- Covers a satellite antenna and compass on top of a drone's mast.
- Datum: the rim face of the dish below, z = 0, on its axis.
- Dish: 70 mm outside. A centring lip, 66.2 mm outside, 63.6 mm inside and 1 mm high, stands on the rim. Three round notches, 7 mm in diameter, cut into its inner side, with their centres on a 58 mm circle.
- At those points, tapping screws of 2.2 mm come up from below and reach z = 4.9.
- Inside: a round board of 50 mm, with an antenna 25 mm square that rises to z = 4.6.
- Radio signals must pass, and no metal may lie over the antenna.
- Exposed to sun, dew and the wash of the rotors. Opened only for repair.
- Sixty a year.

The lid has to let radio through and last in the sun. ASA does both, and at this number it is printed.

It is a flat cap, 70 mm across like the dish and 7.4 mm high, with 1.6 mm walls. The ceiling is at 5.8 mm, which leaves 1.2 mm above the antenna. The inside is 66.8 mm wide, so the lip centres it with 0.3 mm of play a side.

Three bosses of 6 mm stand at the screw points. They fit the notches in the lip with 0.5 mm to spare and stay 1 mm clear of the board's edge. Their 1.7 mm pilot holes are 5.3 mm deep, a little more than the screws reach, and end 2.1 mm below the outer face, so no hole lets water in from above.

It is printed lying on its top. The 1.5 mm chamfer round the edge then grows at 45°, and walls and bosses rise without support.

CAD program (CadQuery, mm):

```python
"""GNSS lid."""

import cadquery as cq

GNSS_D = 70
GNSS_LID_H = 7.4
GNSS_WALL = 1.6
GNSS_EDGE = 3
GNSS_SCREW_R = 29
GNSS_BOSS_D = 6

GNSS_SCREWS = cq.Workplane("XY").polarArray(GNSS_SCREW_R, 90, 360, 3)

cavity = (
    cq.Workplane("XY")
    .circle(GNSS_D / 2 - GNSS_WALL)
    .extrude(GNSS_LID_H - GNSS_WALL)
)
bosses = GNSS_SCREWS.circle(GNSS_BOSS_D / 2).extrude(GNSS_LID_H - GNSS_WALL)
screw_holes = (
    cq.Workplane("XY")
    .polarArray(GNSS_SCREW_R, 90, 360, 3)
    .circle(1.7 / 2)
    .extrude(GNSS_LID_H - GNSS_WALL - 0.5)
)

lid = (
    cq.Workplane("XY")
    .circle(GNSS_D / 2)
    .extrude(GNSS_LID_H)
    .faces(">Z")
    .edges()
    .chamfer(GNSS_EDGE / 2)
    .cut(cavity)
    .union(bosses)
    .cut(screw_holes)
)

result = lid
```
